This plate is an indoor quadcopter's floor. With its centre as datum, x right and y forward, it carries four swinging arms on M2 screws from below at (±19.5, ±24) mm; each arm's 10 mm foot has a recess 4.5 mm across and 2.95 mm deep, widened to 4.0 mm radius over the 200° that face away from the beam. It must stop the front arms at 45° outward and again 80° further toward the nose, and the rear arms where their 10.2 mm round ends park at (±20.76, 0), against 10 N pressed 24 mm from the pivot; it also locates a 24 × 33 × 0.8 mm circuit board, with 1.5 mm corner radii, on a 1 mm pad centred at (0, 5), passes a 0.6 mm aerial at (−4.1, −9.7) and a 1.3 mm wide elastic band at x = ±14, y = 0, and is needed 100 times a year.

Front stops, pilots and board fences all stand on one side of a flat plate, so I print it in PETG, 1.5 mm thick, lying flat with them upward, and drill the 2.2 mm pivot holes afterwards.

Each arm gets a 4 mm pilot, 2.7 mm tall, with 0.25 mm play all round. The front pilots carry a 120° sector of 3.75 mm radius; in a 200° groove that leaves the 80° of swing. The finger makes 10 × 24 = 240 N mm. At 3 mm from the axis that is 80 N on 1.5 × 2.3 mm, or 23 MPa, about half of what PETG bears.

The rear arms' ends park in round seats of 5.4 mm radius in the plate's sides, with a 2.7 mm slot behind each for the band. Four corner fences, 2.1 mm high, hold the board with 0.25 mm play. A 3 mm hole passes the aerial. Pilots, fences and screw holes have 0.4 mm lead-ins.

CAD program (CadQuery, mm):

```python
"""Bottom plate."""

import math
import cadquery as cq

PIVOT_X, PIVOT_Y = 19.5, 24
ARM_LENGTH, ARM_ANGLE = 24, 45
REAR_FOLD, FRONT_FOLD = 132, 80  # the rear arms fold into the seats in the sides, the front arms side by side before the nose
PLATE_T = 1.5
PIVOT_HOLE = 2.2  # clearance for M2
LEAD_IN = 0.4  # where a screw, a pilot or the board enters
PILOT_D = 4
PILOT_H = 2.7
STOP_R = 3.75
STOP_GROOVE = 200
SIDE_X, LOBE_X, LOBE_Y, LOBE_SIDE_Y, LOBE_END_X, WAIST_Y = 20.6, 25.5, 30.2, 19, 14.5, 14.8
BOTTOM_END_X, BOTTOM_END_Y, BOTTOM_LOBE_R, BOTTOM_BLEND = 6, 22.7, 8.3, 4
NOTCH_X, NOTCH_R = 14, 4.2
SEAT_PLAY, BAND_SLOT = 0.3, 2.7
SLOT_X, SLOT_Y, SLOT_LENGTH, SLOT_WIDE = 12.4, 16.4, 5.2, 3  # the bottom plate's windows
FENCE_H, FENCE_WALL, FENCE_LEG, FENCE_PLAY = 2.1, 1.2, 3.6, 0.25  # round the corners of the board
AERIAL_WAY = 3
CUP_D = 10.2
BAND_W = 1.3
BOARD_W = 24
BOARD_L = 33
BOARD_R = 1.5
BOARD_Y = 5
AERIAL_PAD = (-4.1, -9.7)


def polar(radius, angle):
    return radius * math.cos(math.radians(angle)), radius * math.sin(math.radians(angle))


def plate_quarter(end_x, end_y, lobe_r, blend):
    """The front right quarter of a plate: a lobe round the pivot, with a bevel to the side and one to the end."""
    lobe, lobe_end, lobe_side = (
        cq.selectors.NearestToPointSelector((x, y, PLATE_T / 2))
        for x, y in ((LOBE_X, LOBE_Y), (LOBE_END_X, LOBE_Y), (LOBE_X, LOBE_SIDE_Y))
    )
    return (
        cq.Workplane("XY")
        .polyline([(0, 0), (SIDE_X, 0), (SIDE_X, WAIST_Y), (LOBE_X, LOBE_SIDE_Y), (LOBE_X, LOBE_Y), (LOBE_END_X, LOBE_Y), (end_x, end_y), (0, end_y)])
        .close()
        .extrude(PLATE_T)
        .edges(lobe).fillet(lobe_r)
        .edges(lobe_end + lobe_side).fillet(blend)
    )


def sector(workplane, radius, start, end):
    return (
        workplane
        .lineTo(*polar(radius, start))
        .threePointArc(polar(radius, (start + end) / 2), polar(radius, end))
        .close()
    )


folded_x = PIVOT_X + polar(ARM_LENGTH, ARM_ANGLE - REAR_FOLD)[0]
bay_w, bay_l, bay_r = BOARD_W + 2 * FENCE_PLAY, BOARD_L + 2 * FENCE_PLAY, BOARD_R + FENCE_PLAY

# seat for a folded cup, with a slot behind it for the band
seats = (
    cq.Workplane("XY")
    .pushPoints([(folded_x + SEAT_PLAY, 0), (-folded_x - SEAT_PLAY, 0)])
    .circle(CUP_D / 2 + SEAT_PLAY)
    .extrude(PLATE_T)
)
notches = (
    cq.Workplane("XY")
    .pushPoints([(NOTCH_X + NOTCH_R / 2, 0), (-NOTCH_X - NOTCH_R / 2, 0)])
    .rect(NOTCH_R, BAND_SLOT)
    .extrude(PLATE_T)
    .edges("|Z").fillet((BAND_SLOT - BAND_W) / 2)
)
windows = (
    cq.Workplane("XY")
    .rarray(2 * SLOT_X, 2 * SLOT_Y, 2, 2)
    .slot2D(SLOT_LENGTH, SLOT_WIDE, 90)
    .extrude(PLATE_T)
)
aerial_way = cq.Workplane("XY").center(*AERIAL_PAD).circle(AERIAL_WAY / 2).extrude(PLATE_T)
plate = (
    plate_quarter(BOTTOM_END_X, BOTTOM_END_Y, BOTTOM_LOBE_R, BOTTOM_BLEND)
    .mirror("XZ", union=True)
    .mirror("YZ", union=True)
    .cut(seats)
    .cut(notches)
    .cut(windows)
    .cut(aerial_way)
)

# four corner fences set pad and board square to the frame
board = cq.Workplane("XY", origin=(0, BOARD_Y, PLATE_T))
bay = board.rect(bay_w, bay_l).extrude(FENCE_H).edges("|Z").fillet(bay_r)
fences = (
    board.rect(bay_w + 2 * FENCE_WALL, bay_l + 2 * FENCE_WALL)
    .extrude(FENCE_H)
    .edges("|Z").fillet(bay_r + FENCE_WALL)
    .cut(bay)
    .cut(board.rect(2 * bay_w, bay_l + 2 * (FENCE_WALL - FENCE_LEG)).extrude(FENCE_H))
    .cut(board.rect(bay_w + 2 * (FENCE_WALL - FENCE_LEG), 2 * bay_l).extrude(FENCE_H))
    .faces(">Z").edges().chamfer(LEAD_IN)
)

# a pilot for each arm; the front ones have a sector that stops the arm open and folded
stop_turn = ARM_ANGLE + 180
stop = sector(
    cq.Workplane("XY", origin=(PIVOT_X, PIVOT_Y, PLATE_T)),
    STOP_R,
    stop_turn + FRONT_FOLD - STOP_GROOVE / 2,
    stop_turn + STOP_GROOVE / 2,
).extrude(PILOT_H)
pilots = (
    cq.Workplane("XY", origin=(0, 0, PLATE_T))
    .rarray(2 * PIVOT_X, 2 * PIVOT_Y, 2, 2)
    .circle(PILOT_D / 2)
    .extrude(PILOT_H)
    .union(stop)
    .union(stop.mirror("YZ", (0, 0, 0)))
    .faces(">Z").edges().chamfer(LEAD_IN)
)

result = (
    plate.union(fences)
    .union(pilots)
    .faces("<Z").workplane(origin=(0, 0, 0))
    .rarray(2 * PIVOT_X, 2 * PIVOT_Y, 2, 2)
    .cskHole(PIVOT_HOLE, PIVOT_HOLE + 2 * LEAD_IN, 90)
)
```
